Each painting robot must carry its ratings and serial data for life, on the inner face of its lower arm. The marking takes up 70 × 100 mm. A flat, painted area about 130 mm wide and 210 mm high is free there, between a round cover below and the elbow joint above. The wall behind it encloses a room under slight air pressure that must not leak. Overspray settles on the plate and is wiped off with solvent. We need 400 a year.

Solvent wiping rules out a printed label, so the plate is stainless 304, which needs no paint of its own. I make it 78 × 112 mm: that leaves a margin of 4 mm at the sides and 6 mm at top and bottom round the marking, and it sits well inside the free area.

There are no holes. Screws would go into the wall of a pressurised room and each would be a possible leak, so the plate is bonded over its full 87 cm² of back. The sheet is 0.91 mm thick; it carries no load.

Glued onto paint alone, the plate would be a hazard: it is metal cut off from earth, in a booth with solvent vapour. With some 0.3 mm of paint and glue behind it, it forms a capacitor of about 0.8 nF. Charged to 1 kV by wiping or overspray, that holds 0.4 mJ, and about 0.2 mJ can light the vapour. So I ask the arm's designer to keep a spot 20 mm across free of paint, behind the plate's middle. There I bond the plate with electrically conductive epoxy, and the resistance from the plate to the earthed arm must measure less than 1 MΩ.

Laser cutting needs no tool, which suits 400 a year. The corners have a 3 mm radius so that a cloth does not catch, and tumbling takes the burr off the edges. The ratings and serial data are laser-engraved after tumbling and before the plate is bonded, as printed ink would not outlast the solvent. The model leaves the engraving out, since the serial data differ from plate to plate.

The part in CadQuery (millimetres):

```python
"""Rating plate."""

import cadquery as cq

# Front: ratings and serial data, laser-engraved after tumbling. Back: bonded, its middle with conductive epoxy to bare metal
RATING_PLATE = (78, 112)
RATING_PLATE_T = 0.91
r = 3

result = (
    cq.Workplane("XY")
    .rect(*RATING_PLATE)
    .extrude(RATING_PLATE_T)
    .edges("|Z")
    .fillet(r)
)
```
